This piece is the flank of a small classroom robot. It carries one wheel's servo and ties the cross pieces together. We need 40,000 a year, two per robot, preferably one pattern for left and right.

Datum is the wheel axle, y forward, z up, in mm.
- Servo: case 22.8 x 12, centred at y -5.5, z 0. It passes outward. Its lugs lie on your inner face, with 2.2 holes 28 apart along y. Stall torque 0.09 N m.
- Back piece: tab 2.7 (y) x 8.5 at (-41, 15.5).
- Base piece: tab 10 x 2.7 (z) at (-30, -1.45).
- Front piece: tab 2.7 x 10 at (12.5, 4.5), top leaning back 20 degrees.
- Floor board: tabs 4.5 x 1.6 at (12.3, -7) and (-11, -7).
- Cross post: 5 diameter at (-12.7, 15.8). It pushes 26 N rearward, while the front tab pushes 16 N forward.

The floor is 17.25 below the axle. The tyre runs 9.4 outside your inner face. Children drop it.

Everything here is a hole in one plane, so I cut the plate from 2.7 mm acrylic by laser, with no mould to pay for. A smooth closed curve, about 69 x 47 mm, wraps the openings and stays over 4 mm off the floor.

Slots are 0.3 mm larger than their tabs, which lets sheet of varying thickness go in. The servo's window is 23.1 x 12.3 mm with 0.5 mm corners. The rear floor tab sits so close under the servo that its slot opens into the window as a notch.

Two holes take M2 screws through the lugs, at 0.09 N m / 28 mm = 3.2 N each. They are drilled and tapped after cutting, because a thread-forming screw would split acrylic. The thickness gives over six turns. They go right through, so the same plate serves either side.

The post's hole is round, 5.2 mm. Its 26 N over 5 x 2.7 mm is a bearing pressure of 2 MPa.

The model, in OpenSCAD:

```openscad
// Side plate, drawn flat from the wheel axle: x here is the brief's y (forward), y is its z (up), and z is the thickness.

$fn = 96;

SERVO_L = 22.8;
SERVO_W = 12;
SERVO_Y = -5.5;  // the middle of its case, from the axle
LUG_PITCH = 28;
LUG_SCREW_D = 2;
PLATE_T = 2.7;
SLOT_PLAY = 0.3;
SERVO_WINDOW_R = 0.5;
SIDE_OUTLINE = [[-49.5, 15.5], [-46.5, 25], [-38, 31], [-23, 34], [-8, 31], [5, 21.5], [14, 10.5], [19.3, -1.5],
                [19.5, -8], [13, -12], [0, -12.5], [-15, -11.5], [-29, -8.3], [-40, -2.3], [-47, 6]];
BACK_Y = -41;
BACK_Z = 15.5;
BACK_TAB = 8.5;
BASE_Z = -2.8;
BASE_TAB_Y = -30;
BASE_TAB = 10;
FRONT_TAB_V = -6.4;
FRONT_TAB = 10;
POST_D = 5;
POST_PLAY = 0.2;
POST_NEST = 1.1;
LEAN = 20;
STACK_Y = 13.2;
STACK_Z = 11.6;
PCB_T = 1.6;
STACK_GAP = 5.5;
HOLDER_V = 18.7;
HOLDER_H = 12.8;
CELL_PITCH = 11.7;
FLOOR_TOP = -6.2;
FLOOR_TAB_Y = 12.3;
FLOOR_TAB = 4.5;
FLOOR_REAR_TAB_Y = -11;  // a second tab a side lies in a notch of the servo's window, under the servo
EARED_FRONT = -PCB_T - STACK_GAP;
EARED_BACK = EARED_FRONT - PCB_T;
FRONT_FACE = -PCB_T - SLOT_PLAY / 2;
POST_V = HOLDER_V - CELL_PITCH / 2;
POST_W = EARED_BACK - HOLDER_H + POST_NEST - POST_D / 2;
CURVE_STEPS = 32;  // facets between two points of the outline

// A place on the robot's circuit boards, which lean back: v up them, w forward out of them. Gives the brief's [y, z] from the axle.
function on_side(v, w) = [STACK_Y - v * sin(LEAN) + w * cos(LEAN), STACK_Z + v * cos(LEAN) + w * sin(LEAN)];

// The slope at the first point, of the cubic through the first four; h are the chords' lengths, s their slopes.
function start_slope(h, s) =
    let (a = (s[1] - s[0]) / (h[0] + h[1]),
         b = (s[2] - s[1]) / (h[1] + h[2]),
         c = (b - a) / (h[0] + h[1] + h[2]))
    s[0] - h[0] * a + h[0] * (h[0] + h[1]) * c;

// Settles the slopes m between the two ends, until the curvature runs on through each point.
function settle(m, h, s, rounds = 50) =
    rounds == 0 ? m :
    settle([for (i = [0 : len(m) - 1])
        i == 0 || i == len(m) - 1 ? m[i] :
        (3 * (h[i] * s[i - 1] + h[i - 1] * s[i]) - h[i] * m[i - 1] - h[i - 1] * m[i + 1])
            / (2 * (h[i - 1] + h[i]))], h, s, rounds - 1);

// A smooth closed curve through the points.
function closed_spline(points) =
    let (n = len(points),
         p = concat(points, [points[0]]),
         h = [for (i = [0 : n - 1]) norm(p[i + 1] - p[i])],
         s = [for (i = [0 : n - 1]) (p[i + 1] - p[i]) / h[i]],
         start = start_slope(h, s),
         m = settle([for (i = [0 : n]) start], h, s))
    [for (i = [0 : n - 1], k = [0 : CURVE_STEPS - 1])
        let (u = k / CURVE_STEPS)
        (1 + 2 * u) * pow(1 - u, 2) * p[i] + u * pow(1 - u, 2) * h[i] * m[i]
            + u * u * (3 - 2 * u) * p[i + 1] + u * u * (u - 1) * h[i] * m[i + 1]];

module slot(length, width) {
    square([length + SLOT_PLAY, width + SLOT_PLAY], center = true);
}

module servo_window() {
    offset(r = SERVO_WINDOW_R)
        offset(delta = -SERVO_WINDOW_R)
            slot(SERVO_L, SERVO_W);
}

linear_extrude(PLATE_T)
    difference() {
        polygon(closed_spline(SIDE_OUTLINE));
        translate([SERVO_Y, 0])
            servo_window();
        translate([BACK_Y, BACK_Z])
            slot(PLATE_T, BACK_TAB);
        translate([BASE_TAB_Y, BASE_Z + PLATE_T / 2])
            slot(BASE_TAB, PLATE_T);
        translate(on_side(FRONT_TAB_V, FRONT_FACE - PLATE_T / 2))
            rotate(LEAN)
                slot(PLATE_T, FRONT_TAB);
        for (y = [FLOOR_TAB_Y, FLOOR_REAR_TAB_Y])
            translate([y, FLOOR_TOP - PCB_T / 2])
                slot(FLOOR_TAB, PCB_T);
        translate(on_side(POST_V, POST_W))
            circle(d = POST_D + POST_PLAY);
        for (side = [-1, 1])
            translate([SERVO_Y + side * LUG_PITCH / 2, 0])
                circle(d = LUG_SCREW_D);
    }
```
